An energy chain of glass-filled nylon runs up and down through a window in a 2 mm steel sheet. The sheet's edge would saw into it. Design the piece that keeps them apart.

- Chain section 54 x 84, straight where it passes; stroke 900 at 250 mm/s.
- Window in the sheet: 60 x 90, centred on the chain.
- Four M4 threads in the sheet, at ±36 along the chain's short side and ±25 along its long side.
- A rubber strip surrounds the place. It leaves 94 across the short side, and 55 from the chain's centre along the long side.
- The chain hangs from a bracket that comes down with it. The bracket's screw heads stop 15 above the sheet, right over the four threads, so no screw head may stand high. Its neck, 54 x 84 like the chain, stops only 2 above the sheet.
- Side force is only the chain's sway.
- Dry, indoors, no grease. One per machine, 150 a year.

The piece is a rubbing frame, so the material comes first. Acetal slides dry against nylon and does not cut it. A flat frame cut from sheet needs no mould at 150 a year.

Its window is 56 × 86, which gives the chain 1 mm on each side. The steel edge lies 2 mm further back, so the chain meets plastic first however it sways.

The outline is 86 × 102 with corners of 13, and stays 4 mm inside the rubber strip. That leaves bars 15 wide on the two sides that carry the screws, and 8 on the others.

At 8 thick, the frame gives the chain a broad face rather than an edge, and keeps 7 mm under the bracket's screw heads. The bracket's neck dips 6 mm into the window, with the same 1 mm on each side as the chain. Square rims could catch the neck on its way down or the steps between the links, so both rims have a chamfer of 1 mm. That leaves the chain 6 mm of flat face, and the lower rim still ends 1 mm inside the steel edge. The M4 heads sit in countersinks 0.2 below the surface, with over 5 mm of acetal beneath them.

The part in CadQuery (millimetres):

```python
"""Energy chain guide. It is screwed onto the steel sheet, and keeps the energy chain off the sheet's edge; z = 0 on the sheet."""

import cadquery as cq

TRACK = (54, 84)
TRACK_SCREWS = (36, 25)
TRACK_GUIDE = (86, 102, 8)
LUG_R = 14
RIM_CHAMFER = 1  # it leads in the bracket's neck and the steps between the links
CLEARANCE = {4: 4.5}  # ISO 273
SUNK = 0.2  # a countersunk head under its face

window = (
    cq.Workplane("XY")
    .box(TRACK[0] + 2, TRACK[1] + 2, TRACK_GUIDE[2], centered=(True, True, False))
    .edges("|Z")
    .fillet(3)
)

guide = (
    cq.Workplane("XY")
    .box(*TRACK_GUIDE, centered=(True, True, False))
    .edges("|Z")
    .fillet(LUG_R - 1)
    .cut(window)
)

# the window's two rims
rims = cq.selectors.BoxSelector(
    (-TRACK[0] / 2 - 2, -TRACK[1] / 2 - 2, -1),
    (TRACK[0] / 2 + 2, TRACK[1] / 2 + 2, TRACK_GUIDE[2] + 1),
    boundingbox=True,
)
guide = guide.faces("|Z").edges(rims).chamfer(RIM_CHAMFER)

guide = (
    guide.faces(">Z")
    .workplane(origin=(0, 0, TRACK_GUIDE[2]))
    .rarray(2 * TRACK_SCREWS[0], 2 * TRACK_SCREWS[1], 2, 2)
    .cskHole(CLEARANCE[4], 2.24 * 4 + 2 * SUNK, 90)
)

result = guide
```
